In three joints of our robot a ball bearing, 25 × 37 × 7 mm, has to be held axially in its aluminium housing, close behind the gear's wave generator. Design what holds its outer ring.

Work from the shaft's axis. The housing ends in a flat face 50 mm in diameter, and the bearing's outer ring stands 0.2 mm proud of it. The face has four M3 threads, 7.5 mm deep, on a 43.5 mm circle, at 45° and then every 90°. The generator's hub, 28 mm in diameter, turns in the middle. Its wide part begins 6.5 mm in front of the bearing's outer ring, so everything, screw heads included, must stay clear of that. The gear pushes or pulls the shaft with up to 300 N. Gear grease surrounds it all. We need 1,200 a year.

A flat ring over the bearing's edge is enough, and length is what is scarce. With 1.5 mm of plate and 3 mm screw heads the stack is 4.5 mm high, which leaves about 2 mm to the turning generator.

The outside is 50 mm, like the housing's face. The inside is 34 mm, so it covers 1.5 mm of the bearing's outer ring and stays 3 mm clear of the hub. Because the bearing is proud, the plate presses on it before it can touch the housing.

Each of the four screws carries 300 / 4 = 75 N, about 4 mm outside the line where the ring is held. Nothing holds the plate inside that line, so it bends as a whole ring, most of all midway between the screws. Cut across there, each half has two screws that pull with 150 N at 15.4 mm from the cut, while the bearing pushes back at 11.3 mm. That puts 150 × 4.1 = 615 N mm on two sections of 8 × 1.5 mm, or about 100 MPa, against a yield point of 355 MPa. S355 also bears the screws' clamping on so thin a plate.

I laser cut it with four 3.4 mm holes, tumble off the burrs, which must not get into the gear, and zinc plate it.

The part in FreeCAD (millimetres):

```python
"""Large bearing plate."""

import math
import FreeCAD as App
import Part
from FreeCAD import Vector

CLEAR = {3: 3.4, 4: 4.5, 5: 5.5, 6: 6.6, 8: 9, 10: 11}  # ISO 273, medium

bearing = (6805, 25, 37, 7)  # number, bore, outside, width
BEARING_PLATE = 1.5
BEARING_RIM = 6.5


def polar(d, angles):
    return [(d / 2 * math.cos(math.radians(a)), d / 2 * math.sin(math.radians(a))) for a in angles]


def circle_of(d, count, start=0.5):
    """Evenly spaced points, the first so many pitches from X."""
    return polar(d, [360 * (k + start) / count for k in range(count)])


def bearing_plate_screws(bearing):
    return circle_of(bearing[2] + BEARING_RIM, 4)


seat = bearing[2]
plate = Part.makeCylinder(seat / 2 + BEARING_RIM, BEARING_PLATE)
holes = [Part.makeCylinder(seat / 2 - 1.5, BEARING_PLATE + 2, Vector(0, 0, -1))]
for x, y in bearing_plate_screws(bearing):
    holes.append(Part.makeCylinder(CLEAR[3] / 2, BEARING_PLATE + 2, Vector(x, y, -1)))
plate = plate.cut(holes)

result = plate
Part.show(result)
```
